- Closes the open back of a milled aluminium channel in a robot's upper arm, so that the two resist twist as one box.
- Channel: 44 mm wide, 32 mm deep, side walls 2.5 mm, from x = 22 to x = 247 (x = 0 is the shoulder axis).
- M3 threads in its end walls and ribs at x = 26.5, 98.5, 170.5 and 242.5, each at y = ±18.
- After closing, three screws with 5.5 mm heads must still be driven into the channel's floor at x = 52, 140 and 228, y = 0.
- Twist: 49 N m, the base joint's peak, when the upper arm stands upright and the tool is blocked.
- The arm's skin leaves about 4 mm behind the channel at its long edges.
- 200 a year, indoors.

A closed box carries twist as an even shear flow round its wall: 49,000 / (2 × 41.5 × 31.8) = 18.6 N/mm. In a 2 mm sheet that is 9 MPa, so strength leaves plenty of room, and 2 mm stays clear of the skin.

The edge has to pass the same flow into the channel. Over 2.5 mm walls it loads an epoxy bond with about 7 MPa. Screws alone would hold the lid only at eight points, so it is bonded all round, and the screws clamp the joint while it cures and back it up later. The sheet is anodised for the bond.

It is a flat laser-cut piece of 5052, 225 x 44 mm with R2 corners, eight 3.4 mm holes and no bends. Three 7 mm holes on the centre line let the later screws and their driver through.

The model, in CadQuery:

```python
"""Upper arm lid. Bonded with epoxy all round, and screwed."""

import cadquery as cq

UPPER_LENGTH = 280
BOX_ROOT, BOX_TIP = 22, 33  # the box's ends, from the two axes; the first is the radius of the well round the hub's screws
SPINE_END = 6
SPINE_RIB = 3
POCKETS = 3
LID_SCREW_IN = 4
LID_ACCESS = 7
POST_X = 52
CLEAR = {2: 2.4, 2.5: 2.9, 3: 3.4, 4: 4.5, 5: 5.5}


class Link:
    """A long link: X from its own axis to the next, Z toward its barrels. lid is its box's."""

    def __init__(self, length, spine_w, lid):
        self.length = length
        self.spine_w = spine_w
        self.lid = lid


UPPER = Link(UPPER_LENGTH, 44, 2)


def spine_pockets(link):
    """From and to, along a spine, of its pockets."""
    first, last = BOX_ROOT + SPINE_END, link.length - BOX_TIP - SPINE_END
    pitch = (last - first + SPINE_RIB) / POCKETS
    return [(first + k * pitch, first + (k + 1) * pitch - SPINE_RIB) for k in range(POCKETS)]


def link_posts(link):
    """The shell is screwed to the floor of each pocket."""
    return [(x, 0) for x in (POST_X, link.length / 2, link.length - POST_X)]


def lid_screws(link):
    """Two in each end wall and rib of the box."""
    pockets, y = spine_pockets(link), link.spine_w / 2 - LID_SCREW_IN
    walls = [pockets[0][0] - SPINE_RIB / 2, *(end + SPINE_RIB / 2 for _, end in pockets)]
    return [(x, side * y) for x in walls for side in (-1, 1)]


link = UPPER

lid = (
    cq.Workplane("XY", origin=(BOX_ROOT, 0, 0))
    .box(link.length - BOX_TIP - BOX_ROOT, link.spine_w, link.lid, centered=(False, True, False))
    .edges("|Z")
    .fillet(2)
    .faces(">Z")
    .workplane(origin=(0, 0, 0))
    .pushPoints(lid_screws(link))
    .hole(CLEAR[3])
    .faces(">Z")
    .workplane(origin=(0, 0, 0))
    .pushPoints(link_posts(link))  # for the shell's screws and their driver
    .hole(LID_ACCESS)
)

result = lid
```
